Lower half of a drone's slide-in battery cartridge, worked with finger and thumb.
- Datum: underside z = 0, centre plane x = 0, connector end y = 0. Sizes in mm.
- Bay in the drone: 32.4 wide and 14.25 high, open at the tail from y = 66. A sill there, 15 wide, has its inner face at y = 65 and its top at z = 0. It must hold the cartridge in flight.
- Release: under 8 N of thumb, with no loose part.
- Lid: meets at z = 7. Its pillars, 3 across, end at z = 4.9 at x = ±12.2, y = 16.5 and x = ±11, y = 61.4. In the middle its end wall reaches down to z = 3.8.
- Pouch cell: 25 x 40 x 8, rear end at y = 59.4. It must not be pinched or touch the board.
- Charging board: 29 x 13.4, underside at z = 4.9, centred at y = 8.1, with two sockets on its top, at z = 5.7, facing the connector end: power, 7.4 wide and 3.6 high, at x = 0, and micro-USB, 7.9 wide and 2.9 high, at x = 9.3.
- 200,000 a year.

With no loose part allowed, the latch has to be a tongue of the case itself. ABS bends far enough and moulds well at a 0.9 mm wall.

The tongue is 11 mm wide and 2 thick, and free from y = 47 to its tip at 73. A ramped barb under it catches 1 mm deep behind the sill, and a lip at the end gives the thumb a hold. Lifting the tip by 1.8 mm takes 4 to 5 N and bends the root with up to 5 x 25.5 / 7.3 = 17 MPa. The barb then clears the sill only just, so I would try this on the first mouldings.

The cell lies on ribs at z = 3.1, clear of the moving tongue. A bulkhead with two gussets keeps it off the board and takes the push of the plugs. Posts carry the board at its height. The socket openings run up to the seam, so they need no slide. Screws enter from below, countersunk.

The part in build123d (millimetres):

```python
"""Battery case. The thumb lifts the latch with 4 to 5 N and, with a finger on the lid, draws the pack.

Drawn where it lies in the drone: the underside is at z = 28.2 and the connector end at y = -12."""

import math
from build123d import *

WALL = 1.0
RIB = 0.9
DRAFT, RIB_DRAFT = 1.0, 0.6
POD_BOSS = 3.3
CAP_SCREW_D = 1.4
CAP_SCREW_HEAD = 2.5
SEAM_Z = 26.8
BELLY, BELLY_Z, BELLY_CHAMFER = [(21.55, -4.6, 3), (21.55, 36, 60), (20.2, 52.4, 6), (7, 53.8, 40)], 14.5, 2.5
PACK_HALF = 16
PACK_Y = (-12, 60)
PACK_Z = (28.2, 42.2)
PACK_SPLIT = 35.2
PACK_WALL = 0.9
GRIP_Y, GRIP_RIB = (55.6, 57.2, 58.8), (0.9, 0.5)  # ribs for finger and thumb on the end that stands out: width, height
CELL, CELL_Y, CELL_LIFT, CELL_PLAY, BULKHEAD_T = (25, 40, 8), 27.4, 3.1, 0.15, 1.1  # pouch cell 802540
PACK_SCREWS = [(12.2, 4.5), (11, 49.4)]
PACK_JOINT_Z = 33.1
LATCH_HALF = 5.5
LATCH_T = 2
LATCH_ROOT = 35
LATCH_TAB = 1
LATCH_BARB = 1
CHARGE_BOARD, CHARGE_AT, CHARGE_POSTS = (29, 13.4), (0, -3.9, 33.1), [(-12.4, -4.6), (-12.6, 4.6), (12.6, 4.6)]
USB_X = 9.3
CELL_PADS = (2, 4.6)
BOARD_T = 0.8


def tan(degrees):
    return math.tan(math.radians(degrees))


def outline(corners, inset=0.0, z=0.0):
    """A closed outline through corners (x, y) or (x, y, radius), set in by inset."""
    if sum(a[0] * b[1] - a[1] * b[0] for a, b in zip(corners, corners[1:] + corners[:1])) < 0:
        corners = corners[::-1]
    points, bends = [Vector(c[0], c[1], z) for c in corners], []
    for k, corner in enumerate(corners):
        a, b = (points[k] - points[k - 1]).normalized(), (points[(k + 1) % len(points)] - points[k]).normalized()
        turn = math.atan2(a.cross(b).Z, a.dot(b))
        tip = points[k] + Vector(-a.Y - b.Y, a.X + b.X) * (inset / (1 + a.dot(b)))
        reach = max(corner[2] - inset * math.copysign(1, turn), 0.15) * math.tan(abs(turn) / 2) if len(corner) > 2 else 0
        bends.append((tip - a * reach, a, tip + b * reach, reach))
    edges = []
    for (start, way, end, reach), following in zip(bends, bends[1:] + bends[:1]):
        edges += [Edge.make_tangent_arc(start, way, end)] if reach else []
        edges.append(Edge.make_line(end, following[0]))
    return Wire(edges)


def tiers(corners, levels):
    """A solid ruled through one outline at several (z, inset)."""
    return Solid.make_loft([outline(corners, inset, z) for z, inset in levels], ruled=True)


def prism(corners, z0, z1, draft=0.0, inset=0.0):
    """An outline from z0 to z1; with draft it narrows toward z1."""
    if not draft:
        return Solid.extrude(Face(outline(corners, inset, z0)), (0, 0, z1 - z0))
    return tiers(corners, [(z0, inset), (z1, inset + abs(z1 - z0) * tan(draft))])


def along_x(corners, x0=-200, x1=200, inset=0.0):
    """A (y, z) outline drawn along X."""
    return Plane.YZ * prism(corners, x0, x1, inset=inset)


def rect(x0, x1, y0, y1, r=0.0):
    return [(x, y, r) if r else (x, y) for x, y in ((x0, y0), (x1, y0), (x1, y1), (x0, y1))]


def peg(at, d, z0, z1, draft=0.0):
    """A round post, d across at z0; with draft it narrows toward z1."""
    base, high = Plane((at[0], at[1], z0), z_dir=(0, 0, z1 - z0)), abs(z1 - z0)
    return Solid.make_cone(d / 2, d / 2 - high * tan(draft), high, base) if draft else Solid.make_cylinder(d / 2, high, base)


def turned(profile, at=(0, 0)):
    """An (r, z) outline turned about an upright axis."""
    return Pos(*at) * Solid.revolve(Plane.XZ * Face(outline(profile)), 360, Axis.Z)


def both(*solids):
    """Features of the left side, and their mirror images."""
    return [s for solid in solids for s in (solid, solid.mirror(Plane.YZ))]


def pair(at):
    return [(at[0], at[1]), (-at[0], at[1])]


def one(shape):
    (solid,) = shape.solids()
    return solid


TAIL_Y = BELLY[3][1] + (SEAM_Z - BELLY_Z - BELLY_CHAMFER) * tan(DRAFT)


def countersunk(d, head, length):
    return [(0, 0), (head / 2, 0), (head / 2, -0.1), (d / 2, -0.1 - (head - d) / 2), (d / 2, -length), (0, -length)]


PACK_PLAN = rect(-PACK_HALF, PACK_HALF, *PACK_Y, 2.5)
CHARGE_TOP = CHARGE_AT[2] + BOARD_T
SOCKET_SIZE, USB_SIZE = (7.4, 5, 3.6), (7.9, 2.9)


def pack_body(side, inset):
    start, end = PACK_SPLIT - side * inset, PACK_Z[side > 0] - side * inset
    far = abs(end - start) * tan(DRAFT)
    return tiers(PACK_PLAN, [(start, inset), (end - side * (0.8 - inset * 0.6), inset + far), (end, inset + far + 0.8 - inset * 0.6)])


def pack_trim(side):
    """All beyond the seam, with the mouths of the power socket and the micro-USB B socket."""
    mouths = [prism(rect(x - w / 2 - 0.2, x + w / 2 + 0.2, PACK_Y[0] - 30, PACK_Y[0] + 1.3), CHARGE_TOP - 0.2, CHARGE_TOP + h + 0.2) for x, w, h in ((0, SOCKET_SIZE[0], SOCKET_SIZE[2]), (USB_X, *USB_SIZE))]
    if side < 0:
        mouths.append(prism(rect(-LATCH_HALF - 1, LATCH_HALF + 1, PACK_Y[1] - 1.9, PACK_Y[1] + 30), PACK_Z[0] + PACK_WALL, 40, -DRAFT))
    return one(prism(rect(-60, 60, -60, 100), PACK_SPLIT, PACK_SPLIT - side * 40).fuse(*mouths))


def charge_posts():
    return [(x, CHARGE_AT[1] + y) for x, y in CHARGE_POSTS]


def pack_screws():
    return [at for place in PACK_SCREWS for at in pair(place)]


def grip_rib(y, z, way, half):
    """A rib across the pack that stands out of the face at z."""
    return prism(rect(-half, half, y - GRIP_RIB[0] / 2, y + GRIP_RIB[0] / 2), z - way * 0.4, z + way * GRIP_RIB[1], 5)


CELL_Z = PACK_Z[0] + CELL_LIFT
CELL_ENDS = (CELL_Y - CELL[1] / 2 - CELL_PLAY, CELL_Y + CELL[1] / 2 + CELL_PLAY)

floor, catch, end = PACK_Z[0], TAIL_Y - WALL - 0.1, PACK_Y[1] + LATCH_TAB
inner, side, front = floor + 0.5, CELL[0] / 2 + 2 * CELL_PLAY, CELL_ENDS[0] - BULKHEAD_T
with BuildPart() as case:
    add(pack_body(-1, 0))
    add([pack_body(-1, PACK_WALL), pack_trim(-1)], mode=Mode.SUBTRACT)
    add(both(prism(rect(LATCH_HALF, LATCH_HALF + 1, LATCH_ROOT, 70), floor - 1, floor + LATCH_T)), mode=Mode.SUBTRACT)
    add(prism(rect(-LATCH_HALF, LATCH_HALF, LATCH_ROOT - 0.5, end), floor, floor + LATCH_T))
    add(along_x([(catch - 2.6, floor), (catch - 0.4, floor - LATCH_BARB), (catch, floor - LATCH_BARB), (catch, inner), (catch - 2.6, inner)], -LATCH_HALF + 0.5, LATCH_HALF - 0.5))
    add([grip_rib(y, floor, -1, LATCH_HALF - 0.5) for y in GRIP_Y])
    add(prism(rect(-LATCH_HALF, LATCH_HALF, end - WALL, end), floor, floor - LATCH_BARB))  # the thumb hooks behind this lip
    add([peg(at, 2, CHARGE_AT[2], inner, -RIB_DRAFT) for at in [*charge_posts(), (USB_X, CHARGE_AT[1] - 4)]])
    add([peg(at, POD_BOSS + 0.1, PACK_JOINT_Z, inner, -RIB_DRAFT) for at in pack_screws()])
    # a bulkhead keeps the cell off the board; its gussets take the push of the plugs
    wall = prism(rect(-CELL[0] / 2, CELL[0] / 2, front - 0.1, CELL_ENDS[0]), inner, CELL_Z + CELL[2] - 1.3, RIB_DRAFT)
    add(wall - prism(rect(-CELL_PADS[0] - 1.2, CELL_PADS[0] + 1.2, 0, CELL_Y), PACK_SPLIT + 0.4, 45))
    add(both(prism(rect(5.6, 5.6 + RIB, CHARGE_AT[1] + CHARGE_BOARD[1] / 2 + 0.2, front + 0.5), CELL_Z + CELL[2] - 1.6, inner, -RIB_DRAFT)))
    # the cell lies on two ribs, between two pairs of horns; the cross rib at the rear pair is the latch's root
    add(both(prism(rect(LATCH_HALF + 2, LATCH_HALF + 3.2, front + 0.5, CELL_ENDS[1] - 1), inner, CELL_Z)))
    add(prism(rect(-side - 0.5, side + 0.5, LATCH_ROOT - 1.2, LATCH_ROOT), inner, CELL_Z - 0.1))
    add(both(*(prism(rect(side, PACK_HALF - 0.6, y - RIB, y), PACK_SPLIT - 0.4, inner, -RIB_DRAFT) for y in (CELL_ENDS[0] + 8, LATCH_ROOT - 0.15))))
    add([Pos(0, 0, floor) * Rot(180, 0, 0) * turned(countersunk(CAP_SCREW_D + 0.15, CAP_SCREW_HEAD, 2), (x, -y)) for x, y in pack_screws()], mode=Mode.SUBTRACT)
    add([peg(at, CAP_SCREW_D + 0.15, floor + PACK_WALL, PACK_JOINT_Z + 0.1) for at in pack_screws()], mode=Mode.SUBTRACT)

result = case.part
```
